Needed: the middle wheel of a three-stage gear drive in a robot arm, 2,000 a year.

It shares a shaft with a pinion, and the end of that pinion's teeth is the datum.

- Shaft seat: 40.07 mm diameter, from 0 to 26 mm, with a key 12 mm wide. The pinion's root circle, 46 mm, forms the shoulder at 0.
- Driving pinion: 14 teeth, module 2.5, 25° pressure angle, teeth from 0 to 26 mm, centre distance 103.75 mm; the ratio is 69:14.
- Torque on this wheel: up to 1,220 N m when the motor peaks, either way.
- A large wheel turns underneath and reaches up to −1 mm. This wheel's rim sweeps across it.
- A bearing starts at 28 mm.
- The drive is carried on the moving arm, so spare weight is unwelcome. It is lubricated with oil.

What shapes this wheel is the big gear just below it. The hub stands on the pinion's end with a step 46 mm across and 1 mm high. That lifts the rim to 1 mm above the datum, 2 mm clear of the gear underneath.

The teeth then run from 1 to 25 mm, inside the driving pinion's width. At peak they carry 1,220 / 0.0863 = 14.1 kN, so I use 16MnCr5, hobbed and case-hardened, with flanks and bore ground.

The bore is 40 mm on a 40.07 mm seat. By my estimate this shrink fit holds little more than the 1,220 N m peak, so the key has a real job as a reserve.

Eight 25 mm holes through the web save 0.74 kg. They leave over 13 mm under the tooth roots and 21 mm to the keyway.

The part in CadQuery (millimetres):

```python
"""Second wheel. The datum, the end of the pinion's teeth, lies at z = 83; z rises towards the bearing."""

import math
import cadquery as cq

LEAD_IN = 0.6
BORE_LEAD_IN = 0.8
STAGE_2 = (2.5, 14, 69)
PRESSURE_ANGLE, BACKLASH = 25, 0.05


def polar(r, angle):
    return (r * math.cos(math.radians(angle)), r * math.sin(math.radians(angle)))


def toothed(module, count, z):
    """The outline of an involute gear, with a tooth on +x."""
    pitch_r = module * count / 2
    base, root, tip = pitch_r * math.cos(math.radians(PRESSURE_ANGLE)), pitch_r - 1.25 * module, pitch_r + 1.1 * module

    def involute(r):
        return math.tan(math.acos(base / r)) - math.acos(base / r)

    def at(r, side, k):
        half = (math.pi / 2 - BACKLASH / module) / count + involute(pitch_r) - involute(r)
        return polar(r, 360 * k / count + side * math.degrees(half))

    flank = [root + (tip - root) * (j / 6) ** 2 for j in range(7)]
    outline = cq.Workplane("XY", origin=(0, 0, z)).moveTo(*at(root, -1, 0))
    for k in range(count):
        if k:
            outline = outline.lineTo(*at(root, -1, k))
        outline = (
            outline.spline([at(r, -1, k) for r in flank[1:]], includeCurrent=True)
            .lineTo(*at(tip, 1, k))
            .spline([at(r, 1, k) for r in flank[-2::-1]], includeCurrent=True)
        )
    return outline.close()


module, count = STAGE_2[::2]
low, high = 83, 109
teeth_low, teeth_high = 84, 108
SECOND_SEAT = 40
SECOND_KEYWAY = (12, 23.3)

hub_r, rim_r, shoulder_r = 46 / 2, module * (count + 2) / 2, 56 / 2
seat_r = SECOND_SEAT / 2

# the turned blank
blank = (
    cq.Workplane("XZ")
    .polyline([
        (hub_r - LEAD_IN, low),
        (hub_r, low + LEAD_IN),
        (hub_r, teeth_low),
        (rim_r - LEAD_IN, teeth_low),
        (rim_r, teeth_low + LEAD_IN),
        (rim_r, teeth_high - LEAD_IN),
        (rim_r - LEAD_IN, teeth_high),
        (shoulder_r, teeth_high),
        (shoulder_r, high - LEAD_IN),
        (shoulder_r - LEAD_IN, high),
        (seat_r + BORE_LEAD_IN, high),
        (seat_r, high - BORE_LEAD_IN),
        (seat_r, low + BORE_LEAD_IN),
        (seat_r + BORE_LEAD_IN, low),
    ])
    .close()
    .revolve(360, (0, 0, 0), (0, 1, 0))
)

keyway = cq.Workplane("XY", origin=(0, 0, low)).box(
    SECOND_KEYWAY[1], SECOND_KEYWAY[0], high - low, centered=(False, True, False)
)

lightening_holes = (
    cq.Workplane("XY", origin=(0, 0, teeth_high))
    .polarArray(114 / 2, 0, 360, 8)
    .circle(25 / 2)
    .extrude(-25)
)

gaps = (
    cq.Workplane("XY", origin=(0, 0, teeth_low))
    .circle(module * (count / 2 + 3))
    .extrude(teeth_high - teeth_low)
    .cut(toothed(module, count, teeth_low).extrude(teeth_high - teeth_low))
)

result = blank.cut(keyway).cut(lightening_holes).cut(gaps)
```
